- Reopens the jaws of a hand nipper after each bite; folds away into its handle for storage.
- Datum: its hinge axis, across a channel 6.8 mm wide in the handle. Each cheek has a 1.3 mm hole, reaching 6 mm from the channel's middle.
- Ahead of the hinge, the channel floor supports the raised legs parallel to the handle's tang, 0.6 mm outside the axis. This support ends in a crest 6.7 mm from the axis, where the floor falls away.
- It pushes on the other handle's flat steel shank. That face is 34 mm from the axis and at 45° to this tang with the jaws open; 20 mm and 27° with them shut. The usable flat begins 9 mm (open) or 17 mm (shut) toward the pivot from the foot of the perpendicular, and is 21 mm long.
- A second, narrower spring, 3.8 mm wide, must pass through it.
- Shutting the empty jaws: at most 4 N, 70 mm from the pivot.
- 20,000 strokes; alcohol and water. 200,000 a year.

A single piece of wire can be hinge, spring and contact at once. This is a hairpin of 0.9 mm hard-drawn 1.4310 (AISI 301/302) stainless, bent on a wire former, so it consists only of straights and arcs.

The nose is 41 mm from the stubs, which puts it on the flat of the opposite shank. Each leg leaves the hinge parallel to the tang and lies on the channel floor. It then bows across the gap on a 22 mm radius and kinks back 39° near the nose.

The nose's 2.6 mm radius leaves 4.3 mm inside the loop, enough for the 3.8 mm spring that crosses it. The legs splay by 0.55° each to meet the cheeks, and the stubs turn outward into the holes, 11.6 mm over their ends.

I estimate 1 N at the handle and 1,120 MPa in the wire with the jaws shut, against a strength of 1,900. The nose then presses with about 5 N, 32 mm beyond the floor's crest, which puts 80 N mm into each leg.

The force is within the 4 N, and the wire works at 59% of its strength, where stainless springs in bending are usually held to about 60%. A 1.2 mm wire would give 3 N at the handle, but at 1,500 MPa it would work at 79%: it would be likely to take a set, and might break before 20,000 strokes.

The 0.9 mm wire needs a handle to suit. I ask the handle's designer for 1.0 mm holes in place of 1.3 mm, and for a floor 0.45 mm outside the axis in place of 0.6 mm. Without them the legs could rock by 3° on the crest, and the nose would give way by 2 mm before it pressed. The second spring turns in the same holes, so I ask its designer for 0.9 mm wire too. Force and stress are to be tested, as is the life.

The model, in CadQuery:

```python
"""Spring."""

import cadquery as cq

WIRE = 0.9
SPLAY = 0.55
ELBOW_R, STUB = 1.35, 1.5
LEG = [  # bend angle, its radius, the straight after it, the turn before the next bend
    (90 - SPLAY, 2.6, 4, -90),
    (39, 3, 8.5, 180),
    (31.5, 22, 12, 90),
    (90, ELBOW_R, STUB, 0),
]


def around(radius, angle):
    """The move along a bend that starts at the origin along x and turns towards y."""
    return (
        cq.Location((0, radius, 0))
        * cq.Location((0, 0, 0), (0, 0, 1), angle)
        * cq.Location((0, -radius, 0))
    )


def spring_leg(bends):
    """The centre line of one leg, with its stub on the y axis, as it stands when raised."""
    at, edges = cq.Location(cq.Plane((0, 0, 0), (0, 1, 0), (0, 0, -1))), []
    for angle, radius, straight, turn in bends:
        middle = around(radius, angle / 2).toTuple()[0]
        end = around(radius, angle).toTuple()[0]
        arc = cq.Edge.makeThreePointArc(cq.Vector(0, 0, 0), cq.Vector(*middle), cq.Vector(*end))
        edges.append(arc.moved(at))
        at = at * around(radius, angle)
        line = cq.Edge.makeLine(cq.Vector(0, 0, 0), cq.Vector(straight, 0, 0))
        edges.append(line.moved(at))
        at = at * cq.Location((straight, 0, 0)) * cq.Location((0, 0, 0), (1, 0, 0), turn)
    knee, bow = bends[1][0], bends[2][0]
    x, _, z = at.toTuple()[0]
    raised = cq.Location((0, 0, 0), (0, 1, 0), knee - bow) * cq.Location((-x, 0, -z))
    return cq.Wire.assembleEdges(edges).moved(raised)


leg = spring_leg(LEG)
result = (
    cq.Workplane("XZ", origin=leg.startPoint().toTuple())
    .circle(WIRE / 2)
    .sweep(leg)
    .mirror("XZ", union=True)
)
```
